- Drives the turning of a robot's head from a small servo, quietly, beside guests' tables.
- It meshes with an aluminium spur gear: 54 teeth, module 1, 20° pressure angle, 6 wide, centres 45 apart.
- It is fixed to the servo's metal disc: 20 in diameter, 3 thick, with four M3 threads on a 14 circle. The servo's case begins 7 behind the disc's front face.
- The disc's threads alone don't centre it well enough for the gears.
- Torque at the servo: 0.67 N m in use, 2 N m at stall.
- Motion: 90° each way, at 90° a second.
- No grease, as it would reach the covers. Indoors.
- Three a year.

Centres of 45 mm at module 1 make 90 teeth in all, so this gear has 36. Acetal runs dry and quietly against aluminium.

In use the tooth force is 0.67 / 0.018 = 37 N. Over a 6 mm face, with a form factor of 0.38, that bends the tooth at 16 MPa, which acetal bears in long use. A stall gives 111 N and 49 MPa: close to the material's limit, so it may happen now and then but not as a habit.

A collar, 2 mm high and 26 mm across, stands on the back with a 20.04 mm recess. It fits round the servo's disc and centres the gear, so the four screws, in 3.4 mm holes, only clamp and drive. It stays 5 mm off the servo's case. Recess and blank are turned together, then the teeth are hobbed, thinned slightly for backlash. A 7 mm bore clears the middle.

CAD program (CadQuery, mm):

```python
"""Pan pinion."""

import math
import cadquery as cq

CLEAR = {2.5: 2.9, 3: 3.4, 4: 4.5, 5: 5.5, 6: 6.6, 8: 9}  # clearance holes


def polar(r, angle):
    return r * math.cos(math.radians(angle)), r * math.sin(math.radians(angle))


MODULE = 1
PINION_TEETH = 36
GEAR_FACE = 6
BACKLASH = 0.1
HORN_HOLES = [polar(7, a) for a in (0, 90, 180, 270)]
PINION_BORE = 7
PINION_COLLAR = (26, 2)
HORN_D = 20


def gear_outline(teeth):
    """A 20 degree involute wheel with a tooth on +x."""
    pitch_r, pressure = MODULE * teeth / 2, math.radians(20)
    base_r, root_r = pitch_r * math.cos(pressure), pitch_r - 1.25 * MODULE

    def half_angle(r):
        lean = math.acos(min(base_r / r, 1))
        return math.degrees((math.pi * MODULE - 2 * BACKLASH) / (4 * pitch_r) + math.tan(pressure) - pressure - math.tan(lean) + lean)

    radii = (root_r, pitch_r, pitch_r + MODULE)
    wheel = cq.Workplane("XY")
    for k in range(teeth):
        a = k * 360 / teeth
        rising, falling = ([polar(r, a + way * half_angle(r)) for r in radii] for way in (-1, 1))
        wheel = wheel.lineTo(*rising[0]) if k else wheel.moveTo(*rising[0])
        wheel = (
            wheel.threePointArc(rising[1], rising[2])
            .lineTo(*falling[2])
            .threePointArc(falling[1], falling[0])
        )
    return wheel.close()


pinion = (
    gear_outline(PINION_TEETH)
    .extrude(GEAR_FACE)
    .faces(">Z")
    .workplane(origin=(0, 0, GEAR_FACE))
    .hole(PINION_BORE)
    .pushPoints(HORN_HOLES)
    .hole(CLEAR[3])
)

recess = HORN_D + 0.04  # the collar centres it on the servo's disc
collar = (
    cq.Workplane("XY", origin=(0, 0, GEAR_FACE))
    .circle(PINION_COLLAR[0] / 2)
    .circle(recess / 2)
    .extrude(PINION_COLLAR[1])
    .faces(">Z")
    .edges()
    .chamfer(0.3)
)

result = pinion.union(collar)
```
